Where a robot arm's joint turns, a narrow gap stays open between two castings. Dust, spatter and drips must not get in.
- Take z = 0 at the end of the neck that carries the seal. The neck is 106 mm across and runs toward -z.
- The other casting's end face lies across the gap at z = 0.5. It is a flat machined ring, 107 to 112 mm in diameter.
- Twelve M4 countersunk screws sit in the neck, centred on z = -5.75. Their countersinks are 9.4 mm across, so they reach from z = -1.1 to -10.4. A separate rubber band covers the neck from z = -5.5 on.
- The two sides turn against each other at up to 150 degrees a second, in both directions.
- Grease from the joint may reach the seal.
- With the arm assembled, a fitter must be able to move it aside to reach the screws, and put it back without glue.
- 900 a year are needed.

The seal must be stretched over a neck, stay there and rub lightly on a face, so it is a ring moulded in NBR, which tolerates grease.

Its bore is 104.8 mm on a 106 mm neck. That 1% of stretch holds it without glue and lets a fitter roll it back to reach the screws. The body is 4.5 mm long and 2.5 mm thick, and ends where the band begins.

A lip 0.6 mm thick rises from the body to z = 0.8. The gap is only 0.5 mm, so the lip is pressed by 0.3 mm and can follow small errors of the face. It leans outward, which lets it bend instead of being crushed. The rubbing speed is low: 2.6 rad/s x 0.055 m = 0.14 m/s.

The lip is moulded at 106.8 to 108 mm across at its root and 108 to 109.2 mm at its end. The stretch carries its end out to 109.2 to 110.4 mm, and pressing it by 0.3 mm bends it about 0.55 mm further on the radius. Pressed on the face, its end then lies at about 110.3 to 111.5 mm. A lip 1 mm thick, moulded at 109 to 111 mm at its end, would be carried out to 110.2 to 112.2 mm by the stretch alone. Once pressed, more than half of its end would hang over the edge of the face, at 112 mm.

A foot 0.7 mm thick, inside the lip, carries the bore on to z = -0.2. The body reaches z = -1 and the countersinks reach z = -1.07, so without the foot only 0.07 mm of rubber would lie on the neck at each screw, and drips that pass between seal and band could get in there. The foot leaves 0.87 mm on the neck, and 0.7 mm of air to the other casting.

The model, in FreeCAD, shows the seal as moulded, before it is stretched.

```python
"""Large seam seal."""

import FreeCAD as App
import Part
from FreeCAD import Vector

SEAM_GAP = 0.5
LIP_PRESS = 0.3
neck, band, seal_w, stretch = 53, 55.5, 5.5, 1.2


def half_section(*points):
    """A face in the XZ plane through (radius, z) points, to revolve."""
    corners = [Vector(r, 0, z) for r, z in (*points, points[0])]
    return Part.Face(Part.makePolygon(corners))


bore, body, tip = neck - stretch / 2, band - 0.6, SEAM_GAP + LIP_PRESS
root, lip, lean = bore + 1, 0.6, 0.6  # so far in, the lip stays on the other casting's face when it is stretched and pressed
foot, foot_end = bore + 0.7, -0.2  # the foot carries the bore on past the countersinks
section = half_section((bore, -seal_w), (body, -seal_w), (body, -1), (root + lip, -1), (root + lip + lean, tip), (root + lean, tip), (root, -1),
                       (foot, -1), (foot, foot_end), (bore, foot_end))
seal = section.revolve(Vector(0, 0, 0), Vector(0, 0, 1), 360)

result = seal
Part.show(result)
```
